First gear on the small motors that drive a cleaning robot's wheels, mops and side brush; one part must serve all. Measured from the motor's mounting face, in mm:
- Shaft: 2.0 across, knurled, ends at 10.5.
- Partner: 40 teeth, module 0.8, pressure angle 20°, profile shift −0.4, face from 2.4 to 5.6, axis 20 away. Ratio 4 to 1.
- The case's floor is at 1.8. Two screw heads leave a free radius of 5.7 up to 4.2.
- Up to 10,000 rpm; 22 N·mm when a wheel stalls.
- Pressed on by hand tool, to the right depth without a gauge; quiet, no oil.
- 300,000 a year.

Four to one against 40 teeth means 10 teeth. So few would be undercut at the root, so I shift the profile by +0.4, which matches the partner's −0.4 and keeps the axes 20 mm apart. The tip radius becomes 5.12 mm and clears the screw heads by 0.6.

A stall puts 22 / 4 = 5.5 N on a tooth, little for acetal, which also runs dry and quietly. At 300,000 a year it is a clear case for moulding.

The teeth are 3.7 mm wide and overlap the partner on both sides. That alone would be a short grip on the shaft, so a hub 5 mm across carries the bore on to 8.4 mm. The bore is 1.96 mm, a press fit of 0.04. It is blind: pushed home, it stops on the shaft's end with the teeth at 2.1, clear of the floor. A chamfer starts the shaft.

CAD program (OpenSCAD, mm):

```openscad
// Pinion; z = 0 is the underside of its teeth, 2.1 from the motor's mounting face, and z points away from the motor.

$fn = 96;

DRAFT = 1;
MODULE = 0.8;
PINION_TEETH = 10;
SHIFT = 0.4;
BACKLASH = 0.14;
GEAR_Z = [2.4, 6, 9.6];  // undersides of the gears that follow, from the motor's mounting face; the first is the partner's
LEAD_IN = 0.4;  // the chamfer at the mouth of a seat
PINION_WIDE = 3.7;
MOTOR_SHAFT = 10.5;

bore = 1.96;
deep = MOTOR_SHAFT - GEAR_Z[0] + 0.3;

eps = 0.01;
ARC_STEPS = 12;  // facets along a flank

function involute(a) = tan(a) - a * PI / 180;

function polar(r, a) = r * [cos(a), sin(a)];

// The centre of the circle through a, b and c.
function centre(a, b, c) =
    let (u = b - a, v = c - a, d = 2 * (u.x * v.y - u.y * v.x))
    a + [v.y * (u * u) - u.y * (v * v), u.x * (v * v) - v.x * (u * u)] / d;

// Points on the arc from a through b to c, for arcs of less than half a turn.
function arc(a, b, c) =
    let (
        m = centre(a, b, c),
        start = atan2(a.y - m.y, a.x - m.x),
        end = atan2(c.y - m.y, c.x - m.x),
        sweep = (end - start + 540) % 360 - 180
    )
    [for (i = [0 : ARC_STEPS]) m + polar(norm(a - m), start + sweep * i / ARC_STEPS)];

// The outline of an involute gear with a tooth on +x, turned on by phase pitches.
module gear(teeth, shift, phase = 0) {
    pitch = MODULE * teeth / 2;
    pressure = 20;
    base = pitch * cos(pressure);
    tip = pitch + MODULE * (1 + shift);
    root = pitch - MODULE * (1.25 - shift);
    thick = MODULE * (PI / 2 + 2 * shift * tan(pressure)) - BACKLASH / 2;

    function half(r) = 180 / PI
        * (thick / (2 * pitch) + involute(pressure) - involute(acos(min(base / r, 1))));
    function at(r, side, k) = polar(r, 360 * (k + phase) / teeth + side * half(r));

    mid = (base + tip) / 2;
    polygon([
        for (k = [0 : teeth - 1]) each concat(
            [at(root, -1, k)],
            arc(at(base, -1, k), at(mid, -1, k), at(tip, -1, k)),
            arc(at(tip, 1, k), at(mid, 1, k), at(base, 1, k)),
            [at(root, 1, k)]
        )
    ]);
}

// A round boss of diameter d at z0, sunk by eps into what carries it.
module post(d, z0, z1, draft = 0) {
    translate([0, 0, z0 - eps])
        cylinder(
            h = z1 - z0 + eps,
            r1 = d / 2 + eps * tan(draft),
            r2 = d / 2 - (z1 - z0) * tan(draft)
        );
}

// The chamfer at the mouth of a hole that runs upward from z.
module lead_in(d, z) {
    post(d + 2 * LEAD_IN, z, z + LEAD_IN + 0.1, 45);
}

difference() {
    union() {
        linear_extrude(PINION_WIDE)
            gear(PINION_TEETH, SHIFT, 0.5);
        post(5, PINION_WIDE, deep + 1.2, DRAFT);
    }
    post(bore, 0, deep);
    lead_in(bore, 0);
}
```
